The robot's base is a cast drum in which two sleeved cable bundles roll as the arm swings ±155 degrees. Give the drum's rough wall a smooth lining.

Heights are from the drum's floor, angles from the middle of the rear neck.
- Drum wall: radius 155.5 at the floor, narrowing to 152.1 at height 166, where it ends. Floor corner radius 3.
- Bundles: up to 23.3 mm thick, centred on radius 125, with runs at heights 12 and 148.
- Cable shelf: outer radius 150, heights 130 to 135.
- Neck passage: 134 wide, heights 3 to 118.
- Hatch opening: 96 wide, 90 high, centred at 90 degrees and height 59.
- Grease pipe: 13 mm diameter, radial, at 50 degrees and height 77.

The lining must not turn with the cables. It is fitted from above, before the pipe. We need 600 a year.

The cables need a smooth, slippery wall that follows the drum and leaves three openings free. I laser cut 1.5 mm PP flat and roll it warm, which needs no mould.

Its outer radius is 152 mm, just inside the narrowest part of the drum that it reaches. The inside is then 150.5 mm, which clears the shelf by 0.5. It stands on the floor and is 155 mm high, so it backs the upper cable run to 7 mm above its centre.

The neck window spans 64 degrees, wider than the passage, so the bundles don't meet a plastic edge at its sides. The hatch window matches the opening's 90 mm height. The two ends meet above the neck with a one-degree gap, away from the lower run.

No screws are needed. The pipe passes through a window 16 mm high, with 1.5 mm above and below, and keeps the liner from turning. The floor is left as cast and can lie 1 mm off its height to the pipe's drilled hole, so with only 0.3 mm above and below, the window's edge would on some bases stand 0.7 mm in the pipe's way. The liner can lift 2.5 mm at most, and there the drum is still wide enough for it.

CAD program (CadQuery, mm):

```python
"""Drum liner. z = 0 lies 20 mm below the drum's floor; x points to the middle of the rear neck."""

from math import cos, radians, sin
import cadquery as cq

DRUM_R = 161
SUMP_Z = 91
BASE_FLOOR = 20
HATCH_Z = 79
HATCH_OPENING = (96, 90)
LINER_R, LINER_T, LINER_TOP = 152, 1.5, 175  # the lining of the outer wall of the cable loops' lane
NECK_TOP = 148
GREASE_PIPE_D = 13
GREASE_PIPE_ANGLE = 50


def polar(r, angle):
    return r * cos(radians(angle)), r * sin(radians(angle))


def sector(first, last, low, high):
    """A wedge from the axis out past the drum, between two angles and two heights."""
    corners = [polar(2 * DRUM_R, angle) for angle in (first, (first + last) / 2, last)]
    return cq.Workplane("XY").workplane(offset=low).polyline([(0, 0), *corners]).close().extrude(high - low)


J1_DRAIN_Z = SUMP_Z + 6
LINER_GAP, LINER_KEY = 1, GREASE_PIPE_D / 2 + 1.5  # degrees between its ends, over the neck; half the height of the pipe's window, with room for the floor's casting tolerance
LINER_WINDOWS = [
    (-32, 32, BASE_FLOOR, NECK_TOP - 6),
    (71, 109, HATCH_Z - HATCH_OPENING[1] / 2, HATCH_Z + HATCH_OPENING[1] / 2),
    (GREASE_PIPE_ANGLE - 2.7, GREASE_PIPE_ANGLE + 2.7, J1_DRAIN_Z - LINER_KEY, J1_DRAIN_Z + LINER_KEY),
]  # angles and heights: neck, hatch, and the grease pipe, which keys the liner

liner = (
    cq.Workplane("XY")
    .workplane(offset=BASE_FLOOR)
    .circle(LINER_R)
    .circle(LINER_R - LINER_T)
    .extrude(LINER_TOP - BASE_FLOOR)
)
for first, last, low, high in (*LINER_WINDOWS, (-LINER_GAP / 2, LINER_GAP / 2, BASE_FLOOR, LINER_TOP)):
    liner = liner.cut(sector(first, last, low, high))

result = liner
```
